Two push switches sit under the top of a robot vacuum cleaner, and the user needs something to press. Heights are from the underside of the top plate.

The plate is 2.5 mm thick, with a round-ended opening of 50.4 × 21.4 mm. Below it the shell has a seat of the same form, 56.4 × 27.4 mm and 0.9 mm deep. The switches' tops are 3.5 mm across and lie 2.9 mm down, 29 mm apart along the opening. Each stands under an 11 mm hole through the seat.

Either switch must work alone. Fingers may be wet or dusty, the keys should be found by touch, and drips should stay out. We need 50,000 a year.

One soft piece can be both keys and their seal, so I press it in silicone. A flange 0.9 mm thick and 3 mm wide fills the seat. The top plate traps it there without any fixing, and it covers the gap round the opening.

The raised part is 50 × 21 mm, which leaves 0.2 mm all round, and stands 1 mm above the plate so that a finger finds it. Its top edge is rounded by 0.8 mm.

Underneath it is hollow. The 1 mm side wall stands on the seat and hardly gives. The roof is 1.8 mm thick and spans 19 mm, so it bends under the finger, and little of that reaches the other switch 29 mm away: one end can dip without the other. Two plungers, 3.5 mm across at their tips and 4.4 mm long, end 0.2 mm above the switches, so the pad does not hold them down at rest.

CAD program (OpenSCAD, mm):

```openscad
// Keypad. z is up from the floor, with the top plate's underside at z = 73.5; x and y are from the middle of the opening, which is long in y.

$fn = 96;
eps = 0.01;

DRAFT = 0.7;
LEAN = tan(DRAFT);
DECK_Z = 76;
SHELL_TOP = 73.5;
KEY_LENGTH = 50;
KEY_WIDTH = 21;
KEY_PROUD = 1;
KEY_PITCH = 29;
BOARD_T = 1.6;
KEY_BOARD_Z = 64;

KEY_FILLET = 0.8;
FLANGE = 3;
FLANGE_T = 0.9;
WALL = 1;
ROOF = 1.8;
PLUNGER_D = 3.5;

top = DECK_Z + KEY_PROUD;
ceiling = top - ROOF;
flange_z = SHELL_TOP - FLANGE_T;
plunger_z = KEY_BOARD_Z + BOARD_T + 5.2;

// Stretches a round child along the key
module key_shape() {
    half = (KEY_LENGTH - KEY_WIDTH) / 2;
    hull()
        for (y = [-half, half])
            translate([0, y, 0]) children();
}

// Drafted end of the key, with its top edge rounded
module key_end() {
    r = KEY_WIDTH / 2;
    arc_z = top - KEY_FILLET;
    arc_r = r - (arc_z - SHELL_TOP) * LEAN - KEY_FILLET / cos(DRAFT);
    steps = 24;
    rotate_extrude()
        polygon([
            [0, SHELL_TOP - eps],
            [r, SHELL_TOP - eps],
            [r, SHELL_TOP],
            for (i = [0 : steps])
                let (a = DRAFT + (90 - DRAFT) * i / steps)
                    [arc_r + KEY_FILLET * cos(a), arc_z + KEY_FILLET * sin(a)],
            [0, top]
        ]);
}

// Drafted boss, d across at its tip z0, widening up to z1
module boss(d, z0, z1) {
    translate([0, 0, z0])
        cylinder(h = z1 - z0, r1 = d / 2, r2 = d / 2 + (z1 - z0) * LEAN);
}

// Flange, hollow and a plunger over each switch
union() {
    difference() {
        union() {
            key_shape() key_end();
            key_shape()
                translate([0, 0, flange_z])
                    cylinder(h = FLANGE_T, r = KEY_WIDTH / 2 + FLANGE);
        }
        key_shape()
            translate([0, 0, flange_z - eps])
                cylinder(
                    h = ceiling - flange_z + eps,
                    r1 = KEY_WIDTH / 2 - WALL + eps * LEAN,
                    r2 = KEY_WIDTH / 2 - WALL - (ceiling - flange_z) * LEAN
                );
    }
    for (side = [1, -1])
        translate([0, side * KEY_PITCH / 2, 0])
            boss(PLUNGER_D, plunger_z, ceiling + eps);
}
```
